Users of a small hand press, many of them children, pull its lever by this handle cover.
- It covers a round steel bar, 22 mm thick, that stands 114 mm out from a flat face. It must stay on by itself and go on by hand force.
- Directly behind that face are the ends of two steel plates, together 27 mm wide and 38 mm high. Fingers must not slide onto them.
- Hands must not slip off the free end either.
- Pull: 120 N in normal use, 250 N at worst.
- The free end may be at most 124 mm from the face, so that the hand stays above the press's base.
- 1,500 a year.

A soft cover can hold by its own stretch, so the bore is 21.2 mm for the 22 mm bar and needs no glue. It is TPE, and 1,500 a year of one shape pays for an injection mould.

The body is 32 mm thick, which leaves a wall of 5.4 mm. At the plates a flange 60 mm across and 4.5 mm thick covers their ends, whose corners lie only 23 mm from the axis. At the free end a bead of 35.5 mm stops the hand. Flange and bead both stand out from the body, so the mould's halves part along the axis, and a straight core draws out through the flange.

The cover is 122 mm long and its bore 118 mm deep, so the 114 mm bar never touches the 4 mm end wall. A 3 mm hole there lets the air out as the cover is pushed on. Edges and steps are rounded by 1.5 to 4 mm for the palm.

The part in FreeCAD (millimetres):

```python
"""Grip."""

import FreeCAD as App
import Part
from FreeCAD import Vector

GRIP_D, GRIP_L = 32, 122
GRIP_BORE, GRIP_END, GRIP_VENT = 21.2, 4, 3  # stretches over the stem and lets the air out
FLANGE_D, FLANGE_T, BEAD_D, BEAD_L = 60, 4.5, 35.5, 7

flange = [(FLANGE_D / 2, 0), (FLANGE_D / 2, FLANGE_T)]
neck, under_bead = (GRIP_D / 2, FLANGE_T), (GRIP_D / 2, GRIP_L - BEAD_L - 2)
bead = [(BEAD_D / 2, GRIP_L - BEAD_L), (BEAD_D / 2, GRIP_L)]

profile = [(0, 0), *flange, neck, under_bead, *bead, (0, GRIP_L), (0, 0)]
wire = Part.makePolygon([Vector(x, 0, z) for x, z in profile])
grip = Part.Face(wire).revolve(Vector(0, 0, 0), Vector(0, 0, 1), 360)


def circles(shape):
    return [e for e in shape.Edges if isinstance(e.Curve, Part.Circle)]


# flange rim, neck, then bead
rim_edges = [e for e in circles(grip) if abs(e.Curve.Radius - FLANGE_D / 2) < 1e-4]
grip = grip.makeFillet(1.5, rim_edges)
neck_edges = [
    e
    for e in circles(grip)
    if abs(e.Curve.Radius - GRIP_D / 2) < 1e-4 and e.Curve.Center.z < GRIP_L / 2
]
grip = grip.makeFillet(4, neck_edges)
bead_edges = [e for e in circles(grip) if e.Curve.Center.z > GRIP_L / 2]
grip = grip.makeFillet(3, bead_edges)

grip = grip.cut(Part.makeCylinder(GRIP_BORE / 2, GRIP_L - GRIP_END))
grip = grip.cut(Part.makeCylinder(GRIP_VENT / 2, GRIP_L))

result = grip
Part.show(result)
```
